A short hollow shaft in a robot's wrist takes torque from a long tube to a mitre gear, while another shaft spins inside it. Distances along the axis, from the gears' cone apex:
- Up to 28 mm: the inner shaft's own gear.
- Mitre gear: bore 25, key 8 × 7 × 14, backed with its shim at 46, M5 set screw at 39, 90° anticlockwise from the key as seen from the drive tube.
- Outer bearings 40 × 62 × 12, at 48 and 110, inner rings held apart.
- Inner shaft, 14 mm: needle bearing 20 × 12 at 48; ball bearing pair, 28 outside, from 72 to 86, with a circlip in front whose lugs sweep 21.5 mm; then a 6 mm bevelled ring, pushed forward by three M6 cone-point screws at 93.
- Drive tube, 28 outside, from 140. Its 8 mm key, 145 to 167, stands 1.9 proud and must slide.
- From 173: a fixed 42 mm hole round it.

Peak 20 N m, reversing, 1,700 rpm; 1,000 a year.

Everything here is concentric, inside and out, so the stub is turned from 42CrMo4, and journals and both inner bearing seats are ground in one holding.

It starts at 29 mm, just behind the inner gear, and is 147 mm long. Outside, a 25 mm seat carries the mitre gear, 40 mm journals the bearings, and a 45 mm collar between them keeps the inner rings 50 mm apart. That collar also gives the three M6 threads 8.5 mm of wall.

The bore steps from 14.5 mm to the needle seat, to 24 mm round the circlip, then to 28 for the ball bearings and, further back, the drive tube. The tube's key floats in a slot open at the rear end, so length errors push on no bearing.

The thinnest place is 1.25 mm, under the gear's keyway. Even if only a 17 × 14.5 mm ring carried the torque there, it would see 44 MPa. A dimple seats the gear's set screw.

The part in build123d (millimetres):

```python
"""Bend stub. Its axis is z: z = 0 is the front end, 29 mm from the gears' cone apex, and +z runs toward the drive tube. REAR, FAR and UP only name +x, +y and +z here."""

import math
from collections import namedtuple
from build123d import *

REAR = (1, 0, 0)
FAR = (0, 1, 0)
UP = (0, 0, 1)
LEAD_IN = 0.5
PRESS = 0.02
LIGHT_PRESS = 0.01
PITCH = {3: 0.5, 4: 0.7, 5: 0.8, 6: 1, 8: 1.25, 10: 1.5, 12: 1.75, 16: 2}  # ISO 261 coarse
Key = namedtuple("Key", "width height length sunk form", defaults=("A",))  # DIN 6885: form A has round ends, B square ones
TUBE_KEY = Key(8, 5, 22, 3.1)
MITRE_KEY = Key(8, 7, 14, 4)
Bearing = namedtuple("Bearing", "number bore outside width grams")  # ISO 15
NECK_BEARING, STUB_BEARING = Bearing("7908A", 40, 62, 12, 110), Bearing("7902A", 15, 28, 7, 16)  # angular contact, in pairs face to face
NEEDLE_BEARING_BORE = 14  # shaft diameter, inside the needles
NEEDLE_BEARING_OD = 20  # outside diameter, once pressed in
NEEDLE_BEARING_L = 12  # width
Mitre = namedtuple("Mitre", "module teeth width bore hub back key shim")  # back: from the cone's apex to the shoulder
BEND_MITRE = Mitre(2, 26, 8, 25, 40, 46, MITRE_KEY, 35)
MITRE_SCREW_AT = 39
DIMPLE = 1.5
NECK_BEARINGS = (48, 110)
Shaft = namedtuple("Shaft", "outside bore front rear key")
BEND_SHAFT = Shaft(28, 20, 140, 859, TUBE_KEY)
BEND_STUB_AT = 29


def facing(point, way):
    """The plane through a point that looks along an axis. Its own x is the part's x, or y if it looks along x."""
    return Plane(point, x_dir=(0, 1, 0) if way[0] else (1, 0, 0), z_dir=way)


def corners_of(width, height, radius=None, at=(0, 0)):
    return [(at[0] + a * width / 2, at[1] + b * height / 2, *([] if radius is None else [radius])) for a, b in ((1, 1), (-1, 1), (-1, -1), (1, -1))]


def blended(corners):
    """For each corner (x, y, radius) of a closed outline: where its arc starts and ends, its centre and its turn."""
    arcs = []
    for before, corner, after in zip([corners[-1], *corners], corners, [*corners[1:], corners[0]]):
        p, radius = Vector(corner[:2]), corner[2] if len(corner) > 2 else 0
        a, b = (Vector(before[:2]) - p).normalized(), (Vector(after[:2]) - p).normalized()
        half = math.radians(a.get_angle(b)) / 2
        arcs.append((p + a * (radius / math.tan(half)), p + b * (radius / math.tan(half)),
                     p + (a + b).normalized() * (radius / math.sin(half)) if radius else p, 1 if a.cross(b).Z < 0 else -1))
    return arcs


def outline(plane, corners):
    """A face with rounded corners."""
    arcs, edges = blended(corners), []
    for (start, end, centre, _), following in zip(arcs, [*arcs[1:], arcs[0]]):
        if (start - end).length > 1e-6:
            middle = centre + ((start + end) / 2 - centre).normalized() * (start - centre).length
            edges.append(Edge.make_three_point_arc(start, middle, end))
        if (following[0] - end).length > 1e-6:
            edges.append(Edge.make_line(end, following[0]))
    face = Face(Wire(edges))
    return plane * (face if face.normal_at().Z > 0 else -face)


def turn(plane, profile, mode=Mode.ADD):
    """Revolves a profile of (radius, height, blend) about the plane's normal."""
    half = Plane(plane.origin, x_dir=plane.x_dir, z_dir=-plane.y_dir)
    return revolve(outline(half, profile), Axis(plane.origin, plane.z_dir), mode=mode)


def prism(plane, corners, start, end, mode=Mode.ADD):
    return extrude(outline(plane.offset(start), corners), end - start, dir=plane.z_dir, mode=mode)


class Holes(namedtuple("Holes", "name plane spots d depth thread pitch sink above reamed", defaults=(0, 0, None, 0, False))):
    """Drilled holes. thread: tapped depth; sink: (diameter, metal above the plane) of a spot face; above: metal over the plane."""

    @property
    def drill(self):
        return round((self.d - self.pitch) * 10) / 10 if self.thread else self.d

    def places(self, lift=0):
        return [self.plane.location * Pos(x, y, lift) for x, y in self.spots]

    def cut(self):
        r, core = self.d / 2, self.drill / 2
        steps = [(core, -self.thread), (r, -self.thread)] if 0 < self.thread < self.depth else []
        mouth = [(r, 0), (self.sink[0] / 2, 0), (self.sink[0] / 2, self.sink[1]), (0, self.sink[1])] if self.sink else [(r, self.above), (0, self.above)]
        shape = [(0, -self.depth), (core if steps else r, -self.depth), *steps, *mouth]
        hole = Solid.revolve(outline(Plane.XZ, shape), 360, Axis.Z)
        add([place * hole for place in self.places()], mode=Mode.SUBTRACT)

    def threads(self):
        return [{"male": False, "d": self.d, "pitch": self.pitch, "from": list(a.position), "to": list(b.position)}
                for a, b in zip(self.places(), self.places(-self.thread))] if self.thread else []


def tapped(name, plane, spots, size, thread, through=False, pitch=None, **more):
    pitch = pitch or PITCH[size]
    return Holes(name, plane, spots, size, thread if through else thread + 3 * pitch, thread, pitch, **more)


def radial(place, radius, degrees, z):
    """The plane that looks out of a round face about a place's z."""
    return Plane(place * Rot(0, 0, degrees) * facing((radius, 0, z), REAR).location)


def machine(features):
    for feature in features:
        feature.cut()


class Round(namedtuple("Round", "outside inside sharp bevel", defaults=((), (), LEAD_IN))):
    """A turned piece along z from 0: its steps as (diameter, where the step ends), outside and inside, the heights of shoulders without a chamfer, and the chamfer on its top rim."""

    @property
    def length(self):
        return self.outside[-1][1]

    def line(self, inside=False):
        """The (radius, z) points of one side, with lead-in chamfers on its outer corners."""
        steps, way, points = self.inside if inside else self.outside, -1 if inside else 1, []
        starts = [0, *(end for _, end in steps)]
        for k, (d, end) in enumerate(steps):
            for z, other, along in ((starts[k], k - 1, 1), (end, k + 1, -1)):
                drop = way * (d - steps[other][0]) / 2 if 0 <= other < len(steps) else 9
                edge = self.bevel if z == self.length and not inside else LEAD_IN
                broken = [(d / 2 - way * edge, z), (d / 2, z + along * edge)][::along]
                points += broken if d and z not in self.sharp and drop > 1.5 * LEAD_IN and end - starts[k] > 2 * LEAD_IN else [(d / 2, z)]
        return points or [(0, 0), (0, self.length)]

    def profile(self):
        return self.line() + self.line(True)[::-1]


def key_seat(shaft, key, z):
    """The floor of a keyway on the +x side of a shaft along z."""
    return Plane((shaft / 2 - key.sunk, 0, z), x_dir=UP, z_dir=REAR)


class Keyway(namedtuple("Keyway", "name plane width length stock")):
    """A round-ended slot above its floor."""

    def cut(self):
        prism(self.plane, corners_of(self.length, self.width, self.width / 2), 0, self.stock, Mode.SUBTRACT)


def keyway(shaft, key, z, tight=0):
    """For a key with square ends, the slot runs on by its radius."""
    return Keyway("keyway", key_seat(shaft, key, z), key.width - tight, key.length + key.width * (key.form == "B"), key.sunk + PRESS)


def dimple(z, way=FAR):
    """The seat of a bend mitre's set screw."""
    return Holes("set screw seat", facing((0, way[1] * BEND_MITRE.bore / 2, z), way), [(0, 0)], 5.2, DIMPLE, above=1)


def drive_slot(socket, shaft, start, end):
    """An open slot through a socket's wall, in which a long shaft's key floats."""
    floor = shaft.outside / 2 - 2
    return Keyway("drive slot", Plane((floor, 0, (start + end + 6) / 2), x_dir=UP, z_dir=REAR), shaft.key.width, end + 6 - start, socket / 2 - floor)


def along_stub(steps, start):
    return [(d, x - start) for d, x in steps]


NECK_JOURNAL = NECK_BEARING.bore + PRESS
NEEDLES_AT = 48
STUB_PAIR_AT = 72
RING_WIDTH = 6
RING_AT = STUB_PAIR_AT + 2 * STUB_BEARING.width
RING_SCREW = (6, 10)
MITRE_KEY_AT = 8.5
BEND_STUB = Round(along_stub([(BEND_MITRE.bore + PRESS, BEND_MITRE.back), (NECK_JOURNAL, NECK_BEARINGS[0] + NECK_BEARING.width), (45, NECK_BEARINGS[1]),
                              (NECK_JOURNAL, NECK_BEARINGS[1] + NECK_BEARING.width), (38, 176)], BEND_STUB_AT),
                  along_stub([(NEEDLE_BEARING_BORE + 0.5, NEEDLES_AT), (NEEDLE_BEARING_OD - PRESS - LIGHT_PRESS, NEEDLES_AT + NEEDLE_BEARING_L + 1), (24, STUB_PAIR_AT),
                              (BEND_SHAFT.outside, 176)], BEND_STUB_AT),
                  [NEEDLES_AT - BEND_STUB_AT, STUB_PAIR_AT - BEND_STUB_AT])
BEND_STUB_CUTS, BEND_STUB_DIMPLE = [keyway(BEND_MITRE.bore, MITRE_KEY, MITRE_KEY_AT), drive_slot(38, BEND_SHAFT, 112, BEND_STUB.length)], dimple(MITRE_SCREW_AT - BEND_STUB_AT)
RING_SCREW_HOLES = [tapped("ring screw", radial(Location(), 45 / 2, angle, RING_AT + RING_WIDTH + 1 - BEND_STUB_AT), [(0, 0)], RING_SCREW[0], 9, True) for angle in (60, 180, 300)]
blank = BEND_STUB
features = [*BEND_STUB_CUTS, BEND_STUB_DIMPLE, *RING_SCREW_HOLES]

with BuildPart() as piece:
    turn(Plane.XY, blank.profile())
    machine(features)

result = piece.part
```
